- This plate carries the power circuit of a 12 V charging regulator. It must pass heat to a metal housing and block current.
- Datum: plate centre.
- On one face: soldered copper conductors within x = ±16.4 and y = ±10.6, carrying up to 100 V peak. Their flat parts end at x = ±15.3, with 0.5 mm corner radii; beyond that there are only bent-up tangs, within y = ±8.7.
- Heat: 24 W at worst, entering under four chips of 6.6 x 7.1 mm each.
- Other face: bonded over its whole area to a milled aluminium bed, which also locates the plate by its edge. The bed is cut by an end mill.
- Room: 37 x 24 mm about the datum, between the housing's walls and its rests for the control board.
- Reflow soldering once, then up to about 120 °C in service, buried in resin.
- Drop through the plate: under 5 K.
- 20,000 a year.

Few materials insulate and conduct heat at once; alumina does, at about 24 W/mK. With 24 W entering through four chips, 187 mm² in all, a 0.63 mm plate drops 0.63e-3 / (24 x 187e-6) x 24 = 3.4 K, before counting any spread. Glass-epoxy of the same thickness would drop over 200 K.

The plate is 35 x 23 mm. That leaves a bare border of 0.9 mm beside the conductors and 1.1 mm at their ends, so the current has to cross ceramic and resin to reach the housing.

It is punched from tape and fired, then solder lands are printed on one face and fired in. This asks for a plain outline without holes. The 3 mm corner radii suit a bed cut by an end mill, and leave no sharp corners to chip.

CAD program (FreeCAD, mm):

```python
"""Substrate."""

import FreeCAD as App
import Part
from FreeCAD import Vector

SUBSTRATE_L = 35
SUBSTRATE_W = 23
SUBSTRATE_R = 3
SUBSTRATE_T = 0.63
thickness = SUBSTRATE_T
play = 0

length = SUBSTRATE_L + 2 * play
width = SUBSTRATE_W + 2 * play

plate = Part.makeBox(length, width, thickness, Vector(-length / 2, -width / 2, 0))
corners = [
    e for e in plate.Edges
    if e.BoundBox.ZLength > thickness / 2
]
plate = plate.makeFillet(SUBSTRATE_R + play, corners)

result = plate
Part.show(result)
```
